Design the piece that joins a drone's landing leg to the underside of its frame. Four M5 screws come down through the frame on a rectangle 23 mm along the arm by 50 mm across; its centre is the datum. Below, a tubular leg socket of 34.9 mm outside diameter is welded on, centred 7 mm outward along the arm and 1 mm to the side. It leans 29° from vertical, in a direction 30° off the arm. A hard landing brings 950 N up the leg and 190 N m of bending. The arm root above is 66 mm wide. Make 400 a year for outdoor use.

The socket must be weldable and the screws need a deep thread, so this is a plain 12.7 mm plate of 6061-T6, laser-cut to 60 × 66 mm. Cut at its lean, the socket's foot is about 40 mm long. It fits between the screw rows and leaves about 7 mm of plate at the outer end for the weld. The tightest place is beside the outer screw on the side it leans to: only 3.5 mm lies between socket and thread, so a 5 mm fillet runs about 1.5 mm over that hole.

If the 23 mm pitch took all the bending, each screw would see 190/(2 × 0.023) = 4.1 kN. The M5 threads run through the full thickness, 2.5 diameters, so no nuts are needed beside the weld. The holes are drilled and tapped from above after welding, so that heat doesn't distort the threads and no weld is left in them. The corners have 6 mm radii.

The part in build123d (millimetres):

```python
"""Leg plate. x runs outward along the arm from the aircraft's centre plane, so the datum amid the screws is at x = 185.5, y = 0. z = 0 is half the thickness, and the frame is above."""

from collections import namedtuple
from build123d import *

ROOT_S = 165
ROOT_W = 66
ROOT_THROUGH = [(s, t) for s in (174, 197) for t in (-25, 25)]
LEG_PLATE_T = 12.7
DOWN = (0, 0, -1)
PITCH = {3: 0.5, 4: 0.7, 5: 0.8, 6: 1, 8: 1.25, 12: 1.5}
Bore = namedtuple("Bore", "kind d at way depth blind")


def holes(kind, d, spots, way, depth, blind=False):
    """Holes of one size that start at the spots: "drill", "tap", "ream" or "flat" (a counterbore)."""
    return [Bore(kind, d, Vector(at), Vector(way), depth, blind) for at in spots]


def drill(bores):
    """Cuts holes from the piece being built. A blind thread's core hole runs three pitches further, a blind reamed hole's 2."""
    tools = []
    for b in bores:
        tools.append(Solid.make_cylinder(b.d / 2, b.depth, Plane(b.at, z_dir=b.way)))
        if b.blind:
            core, beyond = (b.d - PITCH[b.d], 3 * PITCH[b.d]) if b.kind == "tap" else (round(b.d - 0.3, 1), 2)
            tools.append(Solid.make_cylinder(core / 2, b.depth + beyond, Plane(b.at, z_dir=b.way)))
    add(tools, mode=Mode.SUBTRACT)


def outline(corners, radius=0):
    """A face within the corners (x, y) or (x, y, radius)."""
    with BuildSketch(mode=Mode.PRIVATE) as face:
        Polygon(*[c[:2] for c in corners], align=None)
        for c in corners:
            if r := c[2] if len(c) > 2 else radius:
                fillet(face.vertices().sort_by_distance((*c[:2], 0))[0], r)
    return face.sketch


def box_outline(xs, ys, radius=0):
    return outline([(xs[0], ys[0]), (xs[1], ys[0]), (xs[1], ys[1]), (xs[0], ys[1])], radius)


def prism(face, plane, start, end, mode=Mode.ADD):
    """Extrudes a flat face, laid on the plane, between two heights above it."""
    extrude(plane.offset(start) * face, amount=end - start, dir=plane.z_dir, mode=mode)


LEG_PLATE_HOLES = holes("tap", 5, [(*at, LEG_PLATE_T / 2) for at in ROOT_THROUGH], DOWN, LEG_PLATE_T)

with BuildPart() as part:
    prism(box_outline((ROOT_S - 6, ROOT_THROUGH[-1][0] + 22), (-ROOT_W / 2, ROOT_W / 2), 6), Plane.XY, -LEG_PLATE_T / 2, LEG_PLATE_T / 2)
    drill(LEG_PLATE_HOLES)

result = part.part
```
